Under a sheet-metal port for pluggable modules, this part closes the housing and latches the module, holding a 90 N cable pull plus 14 N from ejector springs and letting go under 10 N. With x from the mouth, y from the port's centre and z from the board, the module's underside runs at z 0.7 and its post, a triangle 2.65 mm long, 2.6 mm wide and 0.65 mm deep with its point inward, starts at x 2.5; the latch may be 5.1 mm wide there; the housing's walls measure 14.5 mm outside, have pins at x 11.6 and 21.6 (+y) and 16.6 and 26.6 (-y), and fold under as far as x 7.5, leaving the middle 5.9 mm open at the mouth and, from x 6.5, widening to 6.9 mm. The bezel's opening, round the housing at x 3.1 to 4.0, reaches down to z -0.25. The board begins at x 5 and offers 1.05 mm plated holes at (11.6, -1.45), (31.6, 1.45) and (31.6, -3.95); 400,000 a year, in air up to 55 °C.

A tongue cut from the floor itself can be the latch. Half-hard stainless 304, 0.25 mm thick, yields at 760 MPa and bends sharply enough for a progressive die.

The tongue takes the full 5.1 mm. Freeing the post takes it about 1.1 mm below its free shape, for an estimated 3 to 4.7 N and 470 MPa, still to be tested. That counts on the floor behind the root giving about half the travel: with a rigid root the same bend takes 9.6 N and 970 MPa, beyond yield, so the test must also look for a lasting set. Both stresses are already those of the root flared to 8 mm, which for the same force cuts the stress there by a third. The tongue is bent up 3.5 degrees to stay against the module, and its lip slopes down at 35 degrees to lead the post in.

The pointed window is 3.1 mm wide and leaves two straps of 1.0 mm. Under 104 N they see 208 MPa.

Side flaps lap the housing's walls and are spot welded to them, with slots round the housing's pins. Three press-fit tails hold the floor to the board, and the foremost sits just behind the tongue's root.

The model, in FreeCAD:

```python
"""Cage floor."""

from math import cos, radians, sin, tan
import FreeCAD as App
import Part
from FreeCAD import Vector

BORE_W = 14
CAGE_T = CAGE_R = 0.25
CAGE_BEND = CAGE_T + CAGE_R
FLOOR_Z = 0.45  # floor, walls and back stand clear of the board's tracks
CAGE_W = BORE_W + 2 * CAGE_T
WALL_FOOT = FLOOR_Z + CAGE_BEND
SILL_L = 7.5  # the walls fold under at the mouth, and close its lower corners
TAIL_W = 1.1
TAIL_L = 2.4
TAIL_SHOULDER = 1.6
TAIL_NECK, TAIL_TIP, TAIL_GRIP = 0.9, 0.4, 1
NEEDLE_W, NEEDLE_L, NEEDLE_Z = 0.35, 1.3, -1.05  # the eye that lets a tail spring in its hole
WALL_TAILS = {1: [11.6, 21.6, 31.6, 34.4, 39.1, 41.6, 44.1],
              -1: [16.6, 26.6, 34.4, 36.6, 39.1, 44.1, 46.6]}
FLOOR_TAILS = [(11.6, -1.45), (31.6, 1.45), (31.6, -3.95)]  # one anchors the latch, two hold the floor's rear end
TAIL_BEND = CAGE_R + CAGE_T / 2  # from the start of a floor tail's bend to its middle plane
FLOOR_L, FLOOR_W = FLOOR_TAILS[-1][0] - TAIL_BEND, CAGE_W - 2 * CAGE_BEND
LANCE_L, LANCE_W = 3.5, TAIL_SHOULDER + 0.8
FLAP_X1, FLAP_TOP = 29.5, 5
FLAP_SLOT_W, FLAP_SLOT_TOP = TAIL_SHOULDER + 0.2, WALL_FOOT + 0.3  # room for the shoulders of the walls' tails
LATCH_W, LATCH_SLIT = 5.1, 0.4  # the widest tongue that SFP allows
LATCH_ROOT, LATCH_ROOT_W, FLARE_X0, FLARE_X1 = 10.7, 8, 6.5, 9.5  # it widens toward its root, to even out the stress
LATCH_BEND_X, LATCH_R = 10.2, 0.5
LATCH_RISE = 3.5
LIP_X, LIP_L, LIP_ANGLE = 1.2, 1.6, 35  # the lip drops 0.9, to below the post
CATCH_X, CATCH_W, CATCH_L, CATCH_SIDE, CATCH_R = 2.3, 3.1, 3.5, 0.6, 0.3  # for a post 2.65 x 2.6 x 0.65, 2.5 behind the module's stop

XY = App.Rotation()
XZ = App.Rotation(Vector(1, 0, 0), 90)
YZ = App.Rotation(Vector(1, 1, 1), 120)


def line(start, end):
    return Part.LineSegment(start, end).toShape()


def arc(start, middle, end):
    return Part.Arc(start, middle, end).toShape()


def section(plane, origin, edges):
    """Face within flat edges (u, v), laid in a plane through the origin given."""
    face = Part.Face(Part.Wire(edges))
    face.Placement = App.Placement(origin, plane)
    return face


def profile(plane, origin, corners):
    """Face with the corners (u, v) or (u, v, radius)."""
    points = [Vector(c[0], c[1], 0) for c in corners]
    paths = []
    for i, (corner, p) in enumerate(zip(corners, points)):
        path = [p]
        if len(corner) > 2:
            radius = corner[2]
            back = (points[i - 1] - p).normalize()
            ahead = (points[(i + 1) % len(points)] - p).normalize()
            half = back.getAngle(ahead) / 2
            reach = radius / tan(half)
            middle = p + (back + ahead).normalize() * (radius / sin(half) - radius)
            path = [p + back * reach, middle, p + ahead * reach]
        paths.append(path)
    edges = []
    for path, following in zip(paths, paths[1:] + paths[:1]):
        if len(path) > 1:
            edges.append(arc(*path))
        edges.append(line(path[-1], following[0]))
    return section(plane, origin, edges)


def both_sides(half):
    """Corners (x, y) of an outline that is symmetric about y = 0."""
    return [(x, -y, *r) for x, y, *r in half] + half[::-1]


def elbow(plane, origin, centre, inside, thickness, up):
    """Section of a square bend: a quarter ring to the right of its centre, above (up = 1) or below it (up = -1)."""
    outside, c = inside + thickness, cos(radians(45))
    m = Vector(centre[0], centre[1], 0)
    in_side, in_middle, in_end = [m + Vector(u, up * v, 0) * inside for u, v in ((1, 0), (c, c), (0, 1))]
    out_side, out_middle, out_end = [m + Vector(u, up * v, 0) * outside for u, v in ((1, 0), (c, c), (0, 1))]
    return section(plane, origin, [
        arc(in_side, in_middle, in_end),
        line(in_end, out_end),
        arc(out_end, out_middle, out_side),
        line(out_side, in_side),
    ])


def tail(at, edge):
    """Corners of a press-fit tail and the shoulder that it stands on, under a wall's lower edge."""
    s, w = TAIL_SHOULDER / 2, TAIL_W / 2
    half = [(s, edge), (s, 0), (TAIL_NECK / 2, 0), (w, NEEDLE_Z + TAIL_GRIP / 2), (w, NEEDLE_Z - TAIL_GRIP / 2), (TAIL_TIP / 2, -TAIL_L)]
    return [(at - u, z) for u, z in half] + [(at + u, z) for u, z in half[::-1]]


def needle_eye(at):
    """Edges of the upright slot in a press-fit tail."""
    w, reach = NEEDLE_W / 2, (NEEDLE_L - NEEDLE_W) / 2
    low, high = NEEDLE_Z - reach, NEEDLE_Z + reach
    p1, p2 = Vector(at + w, low, 0), Vector(at + w, high, 0)
    p3, p4 = Vector(at - w, high, 0), Vector(at - w, low, 0)
    return [line(p1, p2), arc(p2, Vector(at, high + w, 0), p3), line(p3, p4), arc(p4, Vector(at, low - w, 0), p1)]


def floor_plate():
    """Corners (x, y) of the floor, with the root of the latch tongue."""
    w, lap, n = FLOOR_W / 2, CAGE_W / 2 - CAGE_R, LATCH_ROOT_W / 2
    return both_sides([(LATCH_ROOT - LATCH_SLIT, n), (LATCH_ROOT, n, 0.15), (LATCH_ROOT, n + LATCH_SLIT, 0.15), (SILL_L, n + LATCH_SLIT),
                       (SILL_L, lap), (FLAP_X1, lap), (FLAP_X1, w), (FLOOR_L, w, 0.5)])


TONGUE = both_sides([(LIP_X - LIP_L, LATCH_W / 2), (FLARE_X0, LATCH_W / 2), (FLARE_X1, LATCH_ROOT_W / 2), (LATCH_ROOT, LATCH_ROOT_W / 2)])
CATCH = [(CATCH_X + x, s * CATCH_W / 2, CATCH_R) for x, s in ((0, -1), (CATCH_SIDE, -1), (CATCH_L, 0), (CATCH_SIDE, 1), (0, 1))]
FLAP = [(SILL_L, WALL_FOOT), (FLAP_X1, WALL_FOOT), (FLAP_X1, FLAP_TOP, 0.5), (SILL_L, FLAP_TOP, 0.5)]

t, r, a, top = CAGE_T, CAGE_R, radians(LIP_ANGLE), FLOOR_Z + CAGE_T
rise = radians(LATCH_RISE)
crest = top + (LATCH_BEND_X - LIP_X) * tan(rise)

# tongue, with the lip that leads the module's post in
tip_x, tip_z = LIP_X - LIP_L * cos(a), crest - LIP_L * sin(a)
lean, mitre = (a - rise) / 2, t / cos((a + rise) / 2)
strip = [
    (LATCH_ROOT, top),
    (LATCH_BEND_X, top, LATCH_R),
    (LIP_X, crest, LATCH_R + t),
    (tip_x, tip_z),
    (tip_x + t * sin(a), tip_z - t * cos(a)),
    (LIP_X + mitre * sin(lean), crest - mitre * cos(lean), LATCH_R),
    (LATCH_BEND_X - t * tan(rise / 2), top - t, LATCH_R + t),
    (LATCH_ROOT, top - t),
]
tongue = profile(XZ, Vector(0, -FLOOR_W / 2, 0), strip).extrude(Vector(0, FLOOR_W, 0))
outline = profile(XY, Vector(0, 0, -crest), TONGUE).extrude(Vector(0, 0, 2 * crest))
catch = profile(XY, Vector(0, 0, -crest), CATCH).extrude(Vector(0, 0, 2 * crest))
tongue = tongue.common(outline.cut(catch))

plate = profile(XY, Vector(0, 0, FLOOR_Z), floor_plate()).extrude(Vector(0, 0, t))
lance = Part.makeBox(LANCE_L, LANCE_W, t, Vector(FLOOR_TAILS[0][0] - TAIL_BEND, FLOOR_TAILS[0][1] - LANCE_W / 2, FLOOR_Z))
floor = tongue.fuse(plate.cut(lance))

for x, y in FLOOR_TAILS:
    bend = elbow(XZ, Vector(0, y - TAIL_SHOULDER / 2, 0), (x - TAIL_BEND, FLOOR_Z - r), r, t, 1).extrude(Vector(0, TAIL_SHOULDER, 0))
    start = Vector(x - t / 2, 0, 0)
    pin = profile(YZ, start, tail(y, FLOOR_Z - r)).extrude(Vector(t, 0, 0))
    eye = section(YZ, start, needle_eye(y)).extrude(Vector(t, 0, 0))
    floor = floor.fuse(bend).fuse(pin.cut(eye))

# flaps that lap the cage's walls
flap = elbow(YZ, Vector(SILL_L, 0, 0), (CAGE_W / 2 - r, WALL_FOOT), r, t, -1).extrude(Vector(FLAP_X1 - SILL_L, 0, 0))
flap = flap.fuse(profile(XZ, Vector(0, CAGE_W / 2, 0), FLAP).extrude(Vector(0, t, 0)))
floor = floor.fuse(flap).fuse(flap.mirror(Vector(0, 0, 0), Vector(0, 1, 0)))
slot_l = CAGE_W - FLOOR_W
slots = [
    Part.makeBox(FLAP_SLOT_W, slot_l, 2 * FLAP_SLOT_TOP,
                 Vector(x - FLAP_SLOT_W / 2, side * CAGE_W / 2 - slot_l / 2, -FLAP_SLOT_TOP))
    for side in (-1, 1) for x in WALL_TAILS[side] if x < FLAP_X1
]

result = floor.cut(slots).removeSplitter()
Part.show(result)
```
